Two belt drives in a robot's forearm each need a driving and a driven pulley at 1:1, and one part should serve all four places, so 800 a year. The belts are HTD 5M, 9 mm wide, 750 and 600 mm long at centres of 325 and 250 mm, and carry 1.43 N m at peak. All shafts are Ø8 with a 3 mm key: measured outward from the belt's centre line, a motor shaft ends at +2 mm with its mounting plate at −19, while a reducer shaft runs from −5, where it thickens to Ø12, to +13, with a cover at +16.

Belt length and centres fix the teeth: (750 − 2 × 325) / 5 = 20, and the other belt gives the same. That makes Ø30.7 over the tips and a belt pull of 1.43 / 0.0159 = 90 N, which 6061-T6 carries easily. The pulley is turned and reamed, its teeth are milled and its keyway is broached.

The two shafts leave room on opposite sides of the belt. So the hub stands on one side only, and the pulley is turned over: hub inward on the motor, outward on the reducer. Each pulley has a single Ø35 flange next to its hub. Turned over, the two flanges hold the belt between them, and the belt still slips on over the motor pulley's open end.

The teeth are 10 mm wide for the 9 mm belt. The Ø20 hub makes the pulley 18 mm long and holds an M3 set screw over the key. The key drives; the screw only keeps the pulley in line.

The model, in FreeCAD:

```python
"""Wrist pulley. Its open end lies at z = 0, the belt's centre line at z = 5 and the hub above: +z points outward on the reducer and inward on the motor."""

import math
import FreeCAD as App
import Part
from FreeCAD import Vector


def polar(radius, angle, u=0, v=0):
    return Vector(u + radius * math.cos(math.radians(angle)), v + radius * math.sin(math.radians(angle)), 0)


BELT_PITCH = 5
BELT_CORD = 0.57
GROOVE = 3.3
GROOVE_DEEP = 2.2
PULLEY_RIM = 1.5

# Servo
SHAFT = 8
KEY = 3

# Pulley
TEETH = 20
WIDE = 10
BORE = 8
HUB = 20
LENGTH = 18
CHAMFER = 0.3
PULLEY_D = round(TEETH * BELT_PITCH / math.pi - 2 * BELT_CORD, 2)
RIM_D = round(PULLEY_D + 4)

# the key drives; a set screw on it holds the pulley in line
TAP_D = 3
TAP_HEIGHT = 14.8
TAP_MOUTH = HUB / 2
TAP_END = 4


def keyway():
    """Keyway in a hub on that motor's shaft. For the 3 mm key it is drawn 1.3 mm deep; broach it to the 1.4 mm of DIN 6885."""
    return Part.makeBox(SHAFT / 2 + KEY / 2 - 0.2, KEY, LENGTH, Vector(0, -KEY / 2, 0))


def pulley_blank():
    corners = [
        (PULLEY_D / 2 - CHAMFER, 0),
        (PULLEY_D / 2, CHAMFER),
        (PULLEY_D / 2, WIDE),
        (RIM_D / 2, WIDE),
        (RIM_D / 2, WIDE + PULLEY_RIM),
        (HUB / 2, WIDE + PULLEY_RIM),
        (HUB / 2, LENGTH - CHAMFER),
        (HUB / 2 - CHAMFER, LENGTH),
        (BORE / 2 + CHAMFER, LENGTH),
        (BORE / 2, LENGTH - CHAMFER),
        (BORE / 2, CHAMFER),
        (BORE / 2 + CHAMFER, 0),
    ]
    points = [Vector(r, 0, h) for r, h in corners]
    profile = Part.Face(Part.makePolygon(points + points[:1]))
    return profile.revolve(Vector(0, 0, 0), Vector(0, 0, 1), 360)


def groove():
    """One tooth space of a 5M pulley, on +x."""
    r = GROOVE / 2
    deepest = PULLEY_D / 2 - GROOVE_DEEP + r
    # the flanks open outward, by 0.2 on each side over 2
    angle = math.degrees(math.acos(-0.2 / 2))
    first = polar(r, angle, deepest)
    middle = polar(r, 180, deepest)
    last = polar(r, -angle, deepest)
    bottom = Part.Arc(first, middle, last).toShape()
    flanks = Part.makePolygon([last, polar(r + 0.2, -angle, deepest + 2), polar(r + 0.2, angle, deepest + 2), first])
    return Part.Face(Part.Wire([bottom] + flanks.Edges)).extrude(Vector(0, 0, WIDE))


space = groove()
spaces = [space.rotated(Vector(0, 0, 0), Vector(0, 0, 1), 360 * k / TEETH) for k in range(TEETH)]
part = pulley_blank().cut(spaces)
part = part.cut(keyway())

hole = Part.makeCylinder(TAP_D / 2, TAP_MOUTH - TAP_END)
# x to y, y to z, z to x
hole.Placement = App.Placement(Vector(TAP_END, 0, TAP_HEIGHT), App.Rotation(Vector(1, 1, 1), 120))
part = part.cut(hole)

result = part.removeSplitter()
Part.show(result)
```
